Each driven wheel of a robotic mower needs a part that joins its hub motor to a soft tyre, which is moulded directly onto it. Along the axle, from the hub's inner face, the tyre runs from 7 to 41 mm on a seat of 215 mm diameter. The hub is 125 mm across and has ten bosses ending at 12 mm on a 140 mm circle; five of them, evenly spaced, pass 3.9 mm screws. These screws pull a wheel cover against the part from outside. The cover's underside lies beyond 38 mm, and beyond 41 mm outside a radius of 100 mm; only its five bosses, 8 mm across, which take these screws, reach in to 15 mm. The motor gives 7 Nm at its peak, and a rough landing puts 180 N on one wheel. Wet grass and mud are normal. The maker builds 40,000 wheels a year.

Torque is a small load here: 7 Nm on five screws at 70 mm radius is 20 N each. The landing load of 180 N matters more, as it bends the web between hub and tyre. Polypropylene is tough, cheap and indifferent to water, and moulding makes seat, web and ribs in one shot.

A flat web, 3 mm thick, lies on the hub's bosses. Its bore of 125.4 mm centres it on the hub. Ten ribs stand on it, midway between the bosses, and rise to 35 mm where they meet the tyre's seat, so they brace the wall where its overhang is longest.

The seat's wall is 2.4 to 3 mm thick. It is 0.3 mm higher in radius at mid-width than at its edges, which gives draft to both sides of a parting line there. The tyre later hides that line and the gate.

The model, in CadQuery:

```python
"""Rim."""

import cadquery as cq

M4_CLEAR = 4.5
RIM_R = 107.5
TYRE_FROM = 7
TYRE_W = 34
STAR_ARMS, STAR_ANGLE = 5, 84
BOLT_R = 70
WEB_Z = 12
WEB_T = 3
HUB_BORE = 118
HUB_WALL = 3.5

TYRE_TO, TYRE_MID = TYRE_FROM + TYRE_W, TYRE_FROM + TYRE_W / 2

web = WEB_Z + WEB_T
rim = (
    cq.Workplane("XZ")
    .polyline([
        (HUB_BORE / 2 + HUB_WALL + 0.2, WEB_Z),
        (RIM_R - 3.2, WEB_Z),
        (RIM_R - 3, TYRE_FROM),
        (RIM_R - 0.3, TYRE_FROM),
        (RIM_R, TYRE_MID),
        (RIM_R - 0.3, TYRE_TO),
        (RIM_R - 2.7, TYRE_TO),
        (RIM_R - 3.2, web),
        (HUB_BORE / 2 + HUB_WALL + 0.3, web),
    ])
    .close()
    .revolve(360, (0, 0, 0), (0, 1, 0))
)

rib = (
    cq.Workplane("XY", origin=(85, 0, web - 1))
    .rect(41, 2.2)
    .workplane(offset=TYRE_TO - 6 - (web - 1))
    .center(98.6 - 85, 0)
    .rect(14, 1.6)
    .loft(ruled=True)
)
for k in range(2 * STAR_ARMS):
    angle = STAR_ANGLE + 18 + k * 180 / STAR_ARMS
    rim = rim.union(rib.rotate((0, 0, 0), (0, 0, 1), angle))

wheel_bolts = (
    cq.Workplane("XY", origin=(0, 0, 10))
    .polarArray(BOLT_R, STAR_ANGLE, 360, STAR_ARMS)
    .circle(M4_CLEAR / 2)
    .extrude(7)
)

result = rim.cut(wheel_bolts)
```
